A towed garden implement couples to a tractor's flat drawbar between two jaws. This part is the lower jaw. Datum: the hitch pin's axis.

- The pin is 12.7 mm and is dropped in by hand.
- The jaw mounts under two square tubes that lie side by side, 44 mm wide together. Their ends are 48 mm behind the pin.
- Four M8 bolts come down through the tubes, 11 mm each side of the middle, 78 and 108 mm behind the pin. Their flange nuts, 18 mm across, seat on this part.
- Pull at the pin: 430 N, all of it on this jaw if the drawbar sits low.
- The drawbar can also press the jaw down with 50 N.
- People walk past it and handle it.
- It lives outdoors; 10,000 are needed a year.

Nothing here calls for a bend, so the jaw is a flat plate, pierced and blanked in one stroke from 4 mm S235 and powder coated.

It is 44 mm wide, like the two tubes, and 151 mm long. The nuts' flanges stay 2 mm inside its edges. The downward load bends it most at the front bolt holes, where 26 mm of width is left: 50 × 78 / 69 = 56 MPa. The pull presses on the pin hole with only 430 / (12.7 × 4) = 8.5 MPa, and 12 mm of steel remains ahead of the hole.

The pin hole is 13.5 mm, so a dirty pin still drops through. The bolt holes are 9 mm. Corners of 9 mm radius spare shins and hands.

The part in OpenSCAD (millimetres):

```openscad
/*
Lower hitch plate. The flat jaw of the clevis.

The hitch pin's axis stands at x = 0, y = 786, and +y points to the tractor.
The nuts seat on the underside, z = 0; the tubes lie on the top face.
*/

$fn = 96;

M8_HOLE = 9;
TUBE = 22;
HITCH_BOLT_YS = [678, 708];
STRIP_T = 4;
HITCH_W = 44;
HITCH_R = 9;
HITCH_REAR_Y = 654;
HITCH_PIN_Y = 786;
HITCH_FRONT_Y = 805;
PIN_HOLE = 13.5;
SIDES = [-1, 1];
HITCH_BOLTS = [for (s = SIDES, y = HITCH_BOLT_YS) [s * TUBE / 2, y]];

module plate() {
    linear_extrude(height = STRIP_T)
        difference() {
            translate([0, (HITCH_REAR_Y + HITCH_FRONT_Y) / 2])
                offset(r = HITCH_R)
                    offset(delta = -HITCH_R)
                        square([HITCH_W, HITCH_FRONT_Y - HITCH_REAR_Y], center = true);

            for (p = HITCH_BOLTS)
                translate(p)
                    circle(d = M8_HOLE);

            translate([0, HITCH_PIN_Y])
                circle(d = PIN_HOLE);
        }
}

plate();
```
